In a ball nut for a 16 x 5 right-hand screw, this insert takes 3.175 mm balls out of the groove, lifts them over the screw's 16 mm crest and returns them one lead back, in either direction. Measured from the nut's axis and the insert's middle plane, its pocket is a 13 mm round centred 6 mm off the axis and 9 mm wide, reached only through the 17.2 mm bore; the balls run on a 16.6 mm circle and meet the insert 43° to either side, 1.9 mm to opposite sides of the plane. The balls here carry no thrust and only push one another, in grease at 10 to 60 °C and up to 2,500 rpm, and 15,000 inserts are needed a year.

With no thrust to carry and 15,000 a year to make, a curved channel is best moulded, here in PA6-GF30. The channel has a round roof 3.5 mm wide, so a ball has 0.16 mm on each side. Its walls open slightly toward the axis, and the core pulls out that way without an undercut.

The path lifts the ball's centre by 1.35 mm, which carries it over the crest with 0.06 mm to spare. The back is a half round of 12.9 mm, 8.9 mm wide, leaving 0.05 mm all round for adhesive. The roof is about 1 mm thick in the middle and runs out to nothing at the mouths, where the steel groove takes over. The inner face, at 16.5 mm diameter, stays 0.25 mm off the screw.

CAD program (CadQuery, mm):

```python
"""Deflector. A single-turn return, bonded into its pocket from inside"""

from math import cos, pi, radians, sin
import cadquery as cq

LEAD = 5
BALL_CIRCLE = 16.6
RETURN_SPAN = 72
LIFT = 1.35
POCKET_D, POCKET_AT, POCKET_W = 13, 6, 9  # a Woodruff seat in the bore for each deflector
DEFLECTOR_BORE, BOND_LINE = 16.5, 0.05
CHANNEL_W, CHANNEL_WALL, CHANNEL_FLARE = 3.5, 2, 0.08


def polar(r, angle, z=0):
    return cq.Vector(r * cos(radians(angle)), r * sin(radians(angle)), z)


def circuit_point(angle):
    """A ball's centre, by its angle from the return's middle. In the return it goes up the flank, over the crest, and one lead back."""
    angle = (angle + 180) % 360 - 180
    swing = sin(pi * max(-0.5, min(angle / RETURN_SPAN, 0.5)))
    return polar(BALL_CIRCLE / 2 + LIFT * (1 - swing**4), angle, LEAD * (angle / 360 - swing / 2))


def channel():
    """The room of one return channel: a round roof, and walls that open toward the axis."""
    roof = CHANNEL_W / 2
    foot = roof + CHANNEL_FLARE
    sections = []
    for angle in range(-54, 55, 3):
        ahead = (circuit_point(angle + 0.01) - circuit_point(angle - 0.01)).normalized()
        plane = cq.Plane(
            origin=circuit_point(angle),
            xDir=cq.Vector(1, 0, 0) - ahead * ahead.x,
            normal=ahead,
        )
        sections.append(
            cq.Workplane(plane)
            .moveTo(0, -roof)
            .threePointArc((roof, 0), (0, roof))
            .lineTo(-CHANNEL_WALL, foot)
            .lineTo(-CHANNEL_WALL, -foot)
            .close()
            .val()
        )
    return cq.Solid.makeLoft(sections)


room = channel()
seat_r = POCKET_D / 2 - BOND_LINE
half_w = POCKET_W / 2 - BOND_LINE
bore = cq.Workplane("XY").circle(DEFLECTOR_BORE / 2).extrude(half_w, both=True)
deflector = (
    cq.Workplane("XY")
    .moveTo(POCKET_AT, -seat_r)
    .threePointArc((POCKET_AT + seat_r, 0), (POCKET_AT, seat_r))
    .close()
    .extrude(half_w, both=True)
    .cut(bore)
    .cut(cq.Workplane(obj=room))
)

result = deflector
```
